Inside our gearbox one shaft reaches through this part into another on the same line, and this part holds a taper bearing cup for each. It also centres the two housings on each other. Datum: the joint face of the rear housing, plus towards the planets.

- Rear housing: 82 mm bore. A 0.5 mm shim lies on its face, and this part rests on that.
- Front housing: 98 mm recess, from 0 to +12.
- Carrier bearing cup: 68 mm outside, back at −13, with a 0.5 mm shim ring of 55 mm bore behind it. This cup must slide for setting.
- Sun bearing cup: 55 mm outside, 13 long, back at −17, facing the other way.
- A bevel turns behind −34. The planet carrier, 80 mm across, turns ahead of +7, but its three planet pins stand out behind it to +6.2 and sweep a circle 72.4 mm across; gear teeth start at +12.

Thrust is 3,000 N backwards from the carrier and up to 2,300 N forwards from the sun shaft, plus preload. 400 a year.

Everything here depends on one common axis, so the seat is a single turned ring of C45 with all fits ground.

Outside, a 97.98 mm flange enters the front housing and an 81.98 mm spigot the rear one, each with 0.02 mm of play. Inside, the carrier's cup slides in a 68.01 mm bore, while the sun's cup is pressed into 54.98 mm. Between them stands a lip 2 mm thick. Its 48 mm opening leaves the sun's cup a 3.5 mm wide shoulder. A shallow 60 mm relief lies on the carrier side.

Backward thrust passes through the flange into the housing. Forward thrust falls on the screws: four M4 in 4.5 mm holes on a 90 mm circle, each clamping about 3,100 N, so 12 kN in all. Their heads reach in to 83 mm, clear of the carrier, and end at +10, short of the teeth.

The flange is 5.5 mm thick and stops at +6, 1 mm behind the carrier. A face that is flat right in to the bore leaves the carrier's turning pins only 0.2 mm. That is too little: a shim pack 0.2 mm thicker than drawn under the flange makes them rub. So the front face is turned back by 1 mm, to +5, from the bore out to 75 mm across, which leaves the pins 1.2 mm.

The part in CadQuery (millimetres):

```python
"""Bearing seat, turned about z, plus towards the planets. The brief's datum, the joint face, lies at z = JOINT."""

import cadquery as cq

PRESS = 0.02
SLIP, SLIDE = 0.02, 0.01  # play of spigots, and of bearing rings that slide
EDGE = 0.5
THREADS = {4: (0.7, 3.3, 4.5, 7), 6: (1, 5, 6.6, 10), 8: (1.25, 6.8, 9, 13), 12: (1.75, 10.2, 13.5, 18), 14: (1.5, 12.5, 15.5, 21)}
REAR_BEARING = (40, 68, 19, 19, 14.5)
SUN_BEARING = (30, 55, 17, 17, 13)
SHIM = 0.5  # every shim is a pack that is made up at assembly, drawn as one
JOINT, APEX = -61, -140  # where the housings meet, and where the two axes do
REAR_BEARING_AT = -55
REAR_CUP_AT = REAR_BEARING_AT - REAR_BEARING[2]
RECESS_D = 98
BEVEL_BACK = 45
SEAT_END, SEAT_LIP_D, SEAT_RELIEF_D, SEAT_RELIEF, SEAT_CIRCLE, SEAT_SCREW = -92, 48, 60, 2, 90, (4, 16)
SEAT_FACE, SUN_BEARING_AT = REAR_BEARING_AT, APEX + BEVEL_BACK
PIN_ROOM_D, PIN_ROOM = 75, 1  # recess in the seat's face, for the planet pins that stand out behind the carrier
SUN_CUP_AT = SUN_BEARING_AT + SUN_BEARING[2]
ROOM_D = 82


def outside(start, *steps):
    """The contour of a stepped outside, downward from z = start; each step is (diameter, the z where it ends, its lead-in if any)."""
    return stepped(start, steps, 1)


def inside(start, *steps):
    """The same for a stepped bore."""
    return stepped(start, steps, -1)


def stepped(start, steps, side):
    """Points as (diameter, z), with a chamfer on the ends and on each standing corner that has room for one."""
    points = []
    for k, (d, end, *lead) in enumerate(steps):
        room = lambda n: EDGE * (n in (-1, len(steps)) or side * (d - steps[n][0]) > 3 and start - end > 2)
        (wide, long), foot = lead[0] if lead else [room(k - 1)] * 2, room(k + 1)
        points += [(d - 2 * side * wide, start)] * bool(wide) + [(d, start - long), (d, end + foot)] + [(d - 2 * side * foot, end)] * bool(foot)
        start = end
    return points


SEAT_OUT = outside(SEAT_FACE, (RECESS_D - SLIP, JOINT + SHIM), (ROOM_D - SLIP, SEAT_END))
SEAT_IN = inside(SEAT_FACE, (PIN_ROOM_D, SEAT_FACE - PIN_ROOM), (REAR_BEARING[1] + SLIDE, REAR_CUP_AT - SHIM),
                 (SEAT_RELIEF_D, REAR_CUP_AT - SEAT_RELIEF), (SEAT_LIP_D, SUN_CUP_AT), (SUN_BEARING[1] - PRESS, SEAT_END))


def turned(out, bore):
    half = [(d / 2, z) for d, z in bore + out[::-1]]
    return cq.Workplane("XZ").polyline(half).close().revolve(360, (0, 0, 0), (0, 1, 0))


seat = (
    turned(SEAT_OUT, SEAT_IN)
    .copyWorkplane(cq.Workplane("XY", origin=(0, 0, SEAT_FACE)))
    .polarArray(SEAT_CIRCLE / 2, 0, 360, 4)
    .hole(THREADS[SEAT_SCREW[0]][2])
)

result = seat
```
